One bolt holds each rear wheel of a robotic mower. Design the cap that covers it. Staff take it off to change the wheel and put the same cap back.

Measure from the floor of the round recess in the wheel's face:

- the recess is 43.4 mm across at the floor and 7 mm deep;
- the bolt's head and washer rise 9.3 mm above the floor, and the washer is 23 mm across;
- the floor is 3 mm thick and has four windows at 90 degrees, each 9.2 mm wide. Their outer edges are flush with the recess wall, and they reach 3.4 mm inward. The space behind them is free for 10 mm.

The cap must hold by itself over rough ground, come off with a screwdriver and survive many removals. It faces the sun and hedges. 3,000 a year.

Repeated removal without loose screws points to a snap fit, and the four windows are there for hooks. The cap is one moulding in ASA, which keeps its colour in the sun.

The side is 43 mm across and 11 mm high under a crown of 2 mm. Inside, the dome is 11 mm above the floor and clears the corners of the bolt's head by 1.4 mm.

Each hook is 8 mm wide and catches 0.5 mm under the floor's edge. Slits beside the hooks run up into the side wall, so a hook bends over about 12 mm and not just over the floor's thickness. With 1.35 mm of thickness the strain is 1.5 x 1.35 x 0.5 / 11.8² = 0.7%, low enough for many removals.

The catching face slopes at 45 degrees. A firm pull therefore releases the hooks, and nobody has to reach behind the wheel.

A plain side would give a screwdriver no hold: 4 mm of smooth side stand out of the recess, and the slits show only 1 mm above it, each less than 1 mm wide. The side therefore has a notch midway between two hooks, open from its foot up to 9 mm above the floor and 8 mm wide at its top. The notch's top 2 mm clear the recess, and a blade can prise the cap off there against the wheel's face.

CAD program (CadQuery, mm):

```python
"""Rear hub cap."""

import math
import cadquery as cq

SHUT_OFF = 3
REAR_CAP = (21.5, 11, 2)
CAP_FLOOR, BARB, HOOK_W, HOOKS = 3, 0.5, 8, (0, 90, 180, 270)


def slope(degrees):
    return math.tan(math.radians(degrees))


def drafted(width, length, x, base, tip, draft=SHUT_OFF):
    """A body that narrows from its base toward its tip."""
    inset = abs(tip - base) * slope(draft)
    return (
        cq.Workplane("XY", origin=(x, 0, base))
        .rect(width, length)
        .workplane(offset=tip - base)
        .rect(width - 2 * inset, length - 2 * inset)
        .loft(ruled=True)
    )


def turned(body, angle):
    return body.rotate((0, 0, 0), (0, 0, 1), angle)


def cap_hooks(radius, side):
    """Sprung hooks that catch under the rim's floor, and let go over a ramp of 45 degrees."""
    ledge, crest = -CAP_FLOOR - 0.1, radius + 0.2 + BARB
    ring = (
        cq.Workplane("XZ")
        .polyline([
            (radius - 1.55, side - 2.8),
            (radius - 1.3, ledge - 3.5),
            (radius - 0.4, ledge - 3.5),
            (crest, ledge - BARB - 0.5),
            (crest, ledge - BARB),
            (radius, ledge + 0.2),
            (radius - 0.2, side - 2.8),
        ])
        .close()
        .revolve(360, (0, 0, 0), (0, 1, 0))
    )
    hook_width = drafted(12 + 0.2, HOOK_W + 0.2, radius, side, -CAP_FLOOR - 5)
    return [ring.intersect(turned(hook_width, a)) for a in HOOKS]


def cap_slits(radius, side):
    slit = drafted(8, HOOK_W + 2.6, radius, -1, side - 3)
    return [turned(slit, a) for a in HOOKS]


def cap_notch(radius, side):
    """Midway between two hooks; its top stands clear of the recess and lets in a screwdriver's blade."""
    return turned(drafted(8, 9, radius, -1, side - 2), 45)


def dome_middle(top, reach, drop):
    """The middle of an arc that leaves the axis level at the top and falls by drop over reach."""
    half = math.atan2(drop, reach)
    bend = (reach**2 + drop**2) / (2 * drop)
    return bend * math.sin(half), top - bend * (1 - math.cos(half))


def hub_cap(radius, side, crown):
    """Origin on the floor of the rim's recess."""
    top = side + crown
    cap = (
        cq.Workplane("XZ")
        .moveTo(radius - 1.9, side - 1.9)
        .lineTo(radius - 1.6, 0)
        .lineTo(radius, 0)
        .lineTo(radius - 0.2, side - 0.8)
        .lineTo(radius - 1, side)
        .threePointArc(dome_middle(top, radius - 1, crown), (0, top))
        .lineTo(0, top - 2)
        .threePointArc(dome_middle(top - 2, radius - 1.9, crown - 0.1), (radius - 1.9, side - 1.9))
        .close()
        .revolve(360, (0, 0, 0), (0, 1, 0))
    )
    for opening in [*cap_slits(radius, side), cap_notch(radius, side)]:
        cap = cap.cut(opening)
    for hook in cap_hooks(radius, side):
        cap = cap.union(hook)
    return cap


result = hub_cap(*REAR_CAP)
```
